- Closes the front of a small gearbox that holds semi-fluid grease and tilts through 90 degrees; the grease is filled through this part.
- Datum: the part's seat, centred on the gearbox's mouth; depth is counted inwards.
- Mouth: 126 x 40 mm, corner radius 7. A 0.5 mm rubber gasket lies round it. Both lie in a recess in the gearbox's front, 6.5 mm deep, which follows the part's outline with 0.8 mm to spare all round.
- Gearbox threads: M5, 10 deep, at x 0 and ±35 with y ±27, and at x ±69 with y ±19.
- Filler: plug M10 x 1 with a 14 mm head 3 high, on a 1 mm sealing ring.
- Keep clear: gears turn from 11 mm inside the seat. Mounting slots at x ±57.5 come down to y ±30.5.
- No pressure worth counting. Spatter and dust outside.
- 300 a year.

The cover must press a thin gasket evenly and give a plug enough thread without standing far out. I cast it in A356 sand moulds and mill the seat, rim, holes and the face under the plug's sealing ring; it is painted, but not on that face or the seat.

The rim is 5 mm thick. It is 66 mm high over the middle 82 mm, where the six inner screws sit, and 49 mm high out to the ends at 150 mm, which keeps it below the mounting slots. Ten M5 holes have 10 mm counterbores, 1.5 deep, for flat head seats.

The middle is dished 7 mm deep, with a 4 mm floor, so the casting stays even in thickness. The back of the dish reaches 6 mm into the mouth, 5 mm short of the gears, and leaves at least 1 mm all round. Sloping sides let it leave the sand.

In the dish stands a 21 mm boss for the plug, its face 3 mm below the rim. The thread gets 8 mm of metal, and the plug's head stands only 1 mm proud.

The part in build123d (millimetres):

```python
"""End cover. The seat lies at z = 0, the outside above it."""

from build123d import *

HIGH = (Align.CENTER, Align.CENTER, Align.MAX)
CLEAR = {4: 4.5, 5: 5.5, 6: 6.6, 8: 9}  # clearance holes
CAST_FILLET = 3
COVER_T = 5
COVER_HALF = 33
COVER_END_HALF = 24.5
COVER_MID_HALF = 41
COVER_LONG = 75
COVER_SCREWS = [(x, s * 27) for x in (-35, 0, 35) for s in (-1, 1)] + [(x, s * 19) for x in (-69, 69) for s in (-1, 1)]
COVER_SINK_D = 10
COVER_SINK = 1.5
DISH_L, DISH_W, DISH_CORNER, DISH_DEEP, DISH_SLOPE, DISH_WALL = 123, 39, 8, 7, 45, 4
BELLY_GROW, BELLY_SLOPE = -0.5, 30
PLUG_X, PLUG_D, PLUG_BOSS_D, PLUG_SEAT = 37, 10, 21, 2


def cover_outline(gap=0.0):
    with BuildSketch() as sketch:
        Rectangle(2 * (COVER_LONG + gap), 2 * (COVER_END_HALF + gap))
        Rectangle(2 * (COVER_MID_HALF + gap), 2 * (COVER_HALF + gap))
        fillet(sketch.vertices(), CAST_FILLET + 1)
    return sketch.sketch


def dish_outline(grow=0.0):
    with BuildSketch() as sketch:
        RectangleRounded(DISH_L + 2 * grow, DISH_W + 2 * grow, DISH_CORNER + grow)
    return sketch.sketch


def cover_dish():
    """The cover's recess and, under it, the belly that lies in the housing's mouth."""
    with BuildPart() as recess:
        extrude(Pos(0, 0, COVER_T) * dish_outline(), -DISH_DEEP, taper=DISH_SLOPE)
        fillet(recess.edges().group_by(Axis.Z)[0], 2)
        with Locations((PLUG_X, 0, PLUG_SEAT)):
            Cone(PLUG_BOSS_D / 2 + 2, PLUG_BOSS_D / 2, DISH_DEEP, align=HIGH, mode=Mode.SUBTRACT)
    with BuildPart() as belly:
        extrude(dish_outline(BELLY_GROW), COVER_T - DISH_DEEP - DISH_WALL, taper=BELLY_SLOPE)
    return recess.part, belly.part


recess, belly = cover_dish()
with BuildPart() as cover:
    extrude(cover_outline(), COVER_T)
    add(belly)
    add(recess, mode=Mode.SUBTRACT)
    with Locations((PLUG_X, 0, PLUG_SEAT)):
        Hole(PLUG_D / 2)  # M10 x 1
    with Locations(*[(x, y, COVER_T) for x, y in COVER_SCREWS]):
        CounterBoreHole(CLEAR[5] / 2, COVER_SINK_D / 2, COVER_SINK)

result = cover.part
```
